- Insulates the floor of a sheet-metal box in which gas detectors are kept at 70 °C, in a room at 15 to 35 °C.
- The box measures 256 × 326 mm inside. Pads on its walls stand on the edges of this part.
- Above the floor hangs a warm plate. A heating pad on its underside leaves 23 mm free over the floor.
- Four insulating spacers, 14.8 mm across, pass from the floor to the plate, 92 mm to each side of the middle and 128 mm before and behind it.
- The heater has 200 W for the whole box.
- It is laid in before the spacers. Needed: 150 a year.

Of the 23 mm under the heating pad I fill 20 with foam. The remaining 3 mm keep the foam off the heater's surface. With a conductivity of about 0.04 W/(m K), the floor then loses 0.04 × 0.082 m² / 0.02 m × 55 K = 9 W in the coldest room, little beside 200 W.

The sheet is 254 × 324 mm, 1 mm short of the wall on each side, so it lies flat without being forced in. Four 15 mm holes let the spacers stand on metal: they carry the plate, and the foam carries only the wall pads. The holes are close to the spacers' size, so hardly any warm air reaches the floor.

It is laser cut from 20 mm sheet, outline and holes in one pass, and needs no tool.

CAD program (OpenSCAD, mm):

```openscad
// Floor foam.

$fn = 96;
eps = 0.01;

function both(v) = [-v, v];
function grid(xs, ys) = [for (x = xs, y = ys) [x, y]];

FRAME = 2;
BOX_W = 260;
BOX_D = 330;
FOAM = 20;
BED_SCREWS = grid(both(92), both(128));

ROOM_W = BOX_W - 2 * FRAME;
ROOM_D = BOX_D - 2 * FRAME;
w = ROOM_W - 2;
d = ROOM_D - 2;

module drill(places, d, depth) {
    for (p = places)
        translate([p[0], p[1], -eps])
            cylinder(d = d, h = depth + 2 * eps);
}

difference() {
    translate([-w / 2, -d / 2, 0])
        cube([w, d, FOAM]);
    drill(BED_SCREWS, 15, FOAM);
}
```
